- Holds a toothed pulley on the end of its shaft, and through the pulley clamps the bearings behind it.
- The pulley is aluminium, with a 20 mm bore and a keyway 6 mm wide and 2.8 mm deep.
- The shaft ends 1 mm inside the pulley's outer face and has an M6 thread in its centre.
- Screw head: 10 mm across.
- Clamping force wanted: about 3 kN. The drive reverses all day, at up to 450 rpm.
- At least 10 mm of room in front of the pulley, screw head included.
- 120 a year.

Since the shaft stops 1 mm short, a flat washer bears on the pulley alone and the screw's whole force goes into the stack. It needs to be wider than the bore: at 28 mm it keeps a 4 mm ring of contact, about 285 mm² beside the keyway, and 3 kN presses the aluminium with 11 MPa.

In the middle it is unsupported. The force acts at the head's edge, 5 mm inside the bore's. At 3 mm thick, mild steel gives way fully at about 2π x 235 x 10.7 x 3² / 4 / 5 = 7 kN, so 3 kN is safe, but a screw tightened to its own limit would dish the washer. The screw therefore gets a set torque of about 4 N m. That is under half of what an M6 of class 8.8 usually gets, and each reversal can shift the pulley by the play of its key and work the screw loose. A plain washer doesn't lock it, so the screw goes in with medium-strength threadlocker on clean threads, and with fresh threadlocker each time it has been out. A comment in the program gives the set torque and the threadlocker.

It is turned from S235 bar, drilled 6.6 mm for the screw and blacked. With the head it stands 9 mm proud.

CAD program (CadQuery, mm):

```python
"""End washer."""

import cadquery as cq

CLEAR = {3: 3.4, 4: 4.5, 5: 5.5, 6: 6.6, 8: 9, 10: 11, 12: 13.5, 16: 17.5, 24: 26}
END_WASHER_D = 28
END_WASHER_T = 3  # tighten its M6 screw to 4 N m only, with medium-strength threadlocker

outside = END_WASHER_D
bore = CLEAR[6]
height = END_WASHER_T

result = cq.Workplane("XY").circle(outside / 2).circle(bore / 2).extrude(height)
```
